The fixed magnet body of a 24 V, 15 W holding brake must pull an armature plate off its disc across up to 0.24 mm, against six springs of 7 mm diameter that total about 400 N and are 15 mm long when compressed. From its rear seat, a bearing hub 47.9 mm across reaches 10 mm into it, with a dust shield 47.6 mm across and 0.5 mm thick glued in ahead of it, three M4 screws arrive on an 88 mm circle at 60°, 180° and 300°, and a 4 mm dowel at 120°; in front, three M4 screws at 45°, 165° and 285° on the same circle hold the brake's other plate, and a 39 mm hub turns inside. Plugs of 14 x 11 mm must pass at 0° within a surrounding 111 mm bore, the coil has 850 turns of 0.315 mm wire, and the brake holds 8 N m.

The body is the magnet's iron path, so it is mild steel, turned from a slug to 99 x 22 mm and then milled. The coil lies in a groove from 57 to 77 mm in diameter, 17 mm deep, with a 5 mm floor.

The front bore is 41 mm, clear of the turning hub. From 11 mm back it opens to 48 mm, so the yoke pilots on the bearing's hub and shares its length. That recess leaves the narrowest iron, 742 mm². At 1.6 T it passes 1.19 mWb, which over pole faces of 1,231 and about 2,450 mm² pulls some 680 N against the springs' 400 N. The pull still needs a test.

Six 7.5 mm pockets, 15 mm deep, hold the springs in the outer pole, with 1.75 mm of wall on each side. A 20 mm wide channel at 0°, with its floor 41.5 mm from the axis, lets the plugs pass. A 4 mm hole leads the coil's wires out of the groove.

The part in FreeCAD (millimetres):

```python
"""Brake yoke. The pole faces lie on z = 0 and the rear seat on z = 22; angles run from +x toward +y, anticlockwise seen from the rear."""

import math
import FreeCAD as App
import Part
from FreeCAD import Vector

LEAD_IN = 0.5
TAP_DRILL = {4: 3.3, 6: 5, 8: 6.8}
REAR_HUB_D = 48
BRAKE_D = 99
BRAKE_PCD = 88
YOKE_L = 22
YOKE_BORE = 41
YOKE_RECESS_AT = 11
YOKE_GROOVE = (57, 77, 17)  # inside, outside, depth
YOKE_TAP = (9, 11.5)
DOWEL = (4, 10)  # ISO 8734; it clocks the yoke on the housing
DOWEL_ANGLE = 120
DOWEL_BORE = DOWEL[0] - 0.025  # in the yoke
DOWEL_SINK = 4.6
DOWEL_HOLE = (7, 8)  # reamed and drilled depth
CHANNEL = (41.5, 20, 4.5)  # along the brake's rim, for the stator's plugs: floor from the axis, wide, corners
LEAD_HOLE = 4
BRAKE_LEADS_R = 36
SPRINGS = 6
SPRING_POCKET = (7.5, 15)


def tan(degrees):
    return math.tan(math.radians(degrees))


def polar(r, degrees):
    return r * math.cos(math.radians(degrees)), r * math.sin(math.radians(degrees))


def circle_of(d, count, start=0):
    return [polar(d / 2, start + 360 * k / count) for k in range(count)]


SLEEVE_START = 45
SLEEVES = circle_of(BRAKE_PCD, 3, SLEEVE_START)
DOWEL_AT = polar(BRAKE_PCD / 2, DOWEL_ANGLE)
YOKE_SCREWS = circle_of(BRAKE_PCD, 3, 60)
SPRING_SEATS = circle_of(BRAKE_PCD, SPRINGS, 30)


def half_section(points):
    """A half section (radius, z) to revolve about z."""
    corners = [Vector(r, 0, z) for r, z in points]
    return Part.Face(Part.makePolygon(corners + corners[:1]))


def ring(inside, outside, length):
    return Part.makeCylinder(outside / 2, length).cut(Part.makeCylinder(inside / 2, length))


def tapped_hole(d, thread, depth):
    """A blind tapped hole that goes down from z = 0."""
    core = TAP_DRILL[d] / 2
    half = half_section([(0, 0), (d / 2, 0), (d / 2, -thread), (core, -thread), (core, -depth), (0, -depth - core * tan(20))])
    return half.revolve(Vector(0, 0, 0), Vector(0, 0, 1), 360)


YOKE_PROFILE = [
    (YOKE_BORE / 2, 0), (BRAKE_D / 2 - LEAD_IN, 0), (BRAKE_D / 2, LEAD_IN), (BRAKE_D / 2, YOKE_L - LEAD_IN), (BRAKE_D / 2 - LEAD_IN, YOKE_L),
    (REAR_HUB_D / 2 + LEAD_IN, YOKE_L), (REAR_HUB_D / 2, YOKE_L - LEAD_IN), (REAR_HUB_D / 2, YOKE_RECESS_AT), (YOKE_BORE / 2, YOKE_RECESS_AT),
]


def channel():
    floor, wide, corner = CHANNEL
    block = Part.makeBox(wide, wide, YOKE_L, Vector(floor, -wide / 2, 0))
    return block.makeFillet(corner, [e for e in block.Edges if e.BoundBox.ZLength > YOKE_L / 2])


yoke = half_section(YOKE_PROFILE).revolve(Vector(0, 0, 0), Vector(0, 0, 1), 360)
yoke = yoke.cut(ring(*YOKE_GROOVE))
yoke = yoke.cut(channel())

down = Vector(0, 0, -1)
dowel_top = Vector(*DOWEL_AT, YOKE_L)
yoke = yoke.cut(Part.makeCylinder(DOWEL_BORE / 2, DOWEL_HOLE[1], dowel_top, down))
yoke = yoke.cut(Part.makeCone(DOWEL_SINK / 2, 0, DOWEL_SINK / 2, dowel_top, down))

for x, y in SPRING_SEATS:
    yoke = yoke.cut(Part.makeCylinder(SPRING_POCKET[0] / 2, SPRING_POCKET[1], Vector(x, y, 0)))
yoke = yoke.cut(Part.makeCylinder(LEAD_HOLE / 2, YOKE_L, Vector(BRAKE_LEADS_R, 0, 0)))

for x, y in SLEEVES:
    place = App.Placement(Vector(x, y, 0), App.Rotation(Vector(1, 0, 0), 180))
    yoke = yoke.cut(tapped_hole(4, *YOKE_TAP).transformed(place.toMatrix()))
for x, y in YOKE_SCREWS:
    yoke = yoke.cut(tapped_hole(4, *YOKE_TAP).translated(Vector(x, y, YOKE_L)))

result = yoke.removeSplitter()
Part.show(result)
```
